Job: close a small gearbox from above and carry its motor. Take the lid's lower face as z 0 and the output axis as origin; the motor's axis is at x 12.5.

The gearbox below has a slot-shaped cavity, 21 mm wide and 33.5 mm long, with round ends centred on the two axes. Three ears at (−15.3, 0) and (18.5, ±18.5) take 2.2 mm screws from above.

The motor is 32 mm across, weighs 45 g and stands on top, shaft down. It has a centring boss 6.4 mm wide and 1.5 mm high, and two M2 threads, 3.5 mm deep, at y ±8. M2 x 4 screws are on hand. Its reaction torque is about 3 mN m.

On the output axis a 2 mm steel pin, knurled for 1.5 mm at its top, hangs down from z 1.3. A gear turns on it with its upper face at z −0.8 and must not climb. We use 120,000 a year.

Loads are slight, so position matters most: motor pinion and hanging pin must keep their 12.5 mm distance. Both therefore sit in this one moulding. The motor's boss drops into a 6.5 mm hole, and two 2.2 mm holes pass its screws.

A plate 2 mm thick leaves 2 mm of an M2 x 4 screw in the motor's thread, short of the 3.5 mm bottom. That is thin for the pin, so a 5 mm boss under the plate lengthens its seat to about 2 mm, with 0.7 mm of plastic closing the top. The boss ends 0.15 mm above the gear and keeps it down.

A low rim, 0.6 mm deep, enters the cavity's round ends with 0.15 mm of play and locates the lid before the three screws go in. The material is acetal, which rubs kindly on the gear and grips the knurl. The mould parts at half the plate's thickness.

CAD program (CadQuery, mm):

```python
"""Brush case lid. Its lower face, z 0 in the brief, lies at z 34.2 here."""

import math
import cadquery as cq

SMALL, LARGE = 2.2, 2.9  # thread-forming screws
CLEAR = {SMALL: 2.4, LARGE: 3.2}
PINION_TEETH = 12
PIN_SEAT = 1.98
BRUSH_MODULE, BRUSH_TEETH = 0.5, 38  # three stages, 31.8 to 1
BOX_R = 12.1
BOX_Z = (21.5, 34.2)
BOX_LID = 2
BRUSH_MOTOR = (32, 19.5, 2, 5.6, 6.4, 16)  # size 500
SIDES = (1, -1)  # right and left


def polar(r, angle, x=0, y=0):
    return x + r * math.cos(math.radians(angle)), y + r * math.sin(math.radians(angle))


BRUSH_STAGE = BRUSH_MODULE * (PINION_TEETH + BRUSH_TEETH) / 2
BOX_EARS = [(-15.3, 0), polar(19.5, 72, BRUSH_STAGE), polar(19.5, -72, BRUSH_STAGE)]


def box_plan(grow, z0, z1):
    """The outline of the gearbox, grown and extruded from z0 to z1, up or down."""
    return (
        cq.Workplane("XY", origin=(BRUSH_STAGE / 2, 0, z0))
        .rect(BRUSH_STAGE + 2 * (BOX_R + grow), 2 * (BOX_R + grow))
        .extrude(z1 - z0)
        .edges("|Z")
        .fillet(BOX_R + grow - 0.1)
    )


def box_flange(z0, z1):
    """The three screw ears of a brush gearbox."""
    flange = box_plan(0.1, z0, z1)
    for x, y in BOX_EARS:
        root = (0, 0) if x < 0 else (BRUSH_STAGE, 0)
        ear = (
            cq.Workplane("XY", origin=((x + root[0]) / 2, (y + root[1]) / 2, z0))
            .slot2D(math.dist((x, y), root) + 6, 6, math.degrees(math.atan2(y - root[1], x - root[0])))
            .extrude(z1 - z0)
        )
        flange = flange.union(ear)
    return flange


top, motor = BOX_Z[1], (BRUSH_STAGE, 0)

# locates it
rim = (
    box_plan(-1.75, top, top - 0.6)
    .cut(box_plan(-2.75, top, top - 1))
    .cut(cq.Workplane("XY").box(17, 30, 50, centered=(False, True, False)).translate((4, 0, 0)))
)
boss = cq.Workplane("XY", origin=(0, 0, top - 0.65)).circle(5 / 2).extrude(1.65)
pin_seat = cq.Workplane("XY", origin=(0, 0, top - 2)).circle(PIN_SEAT / 2).extrude(3.3)

lid = (
    box_flange(top, top + BOX_LID)
    .union(rim)
    .union(boss)
    .cut(pin_seat)
    .copyWorkplane(cq.Workplane("XY", origin=(0, 0, top + BOX_LID)))
    .pushPoints([motor])
    .hole(BRUSH_MOTOR[4] + 0.1)
    .pushPoints([(BRUSH_STAGE, side * BRUSH_MOTOR[5] / 2) for side in SIDES])
    .hole(2.2)
    .pushPoints(BOX_EARS)
    .hole(CLEAR[SMALL])
)

result = lid
```
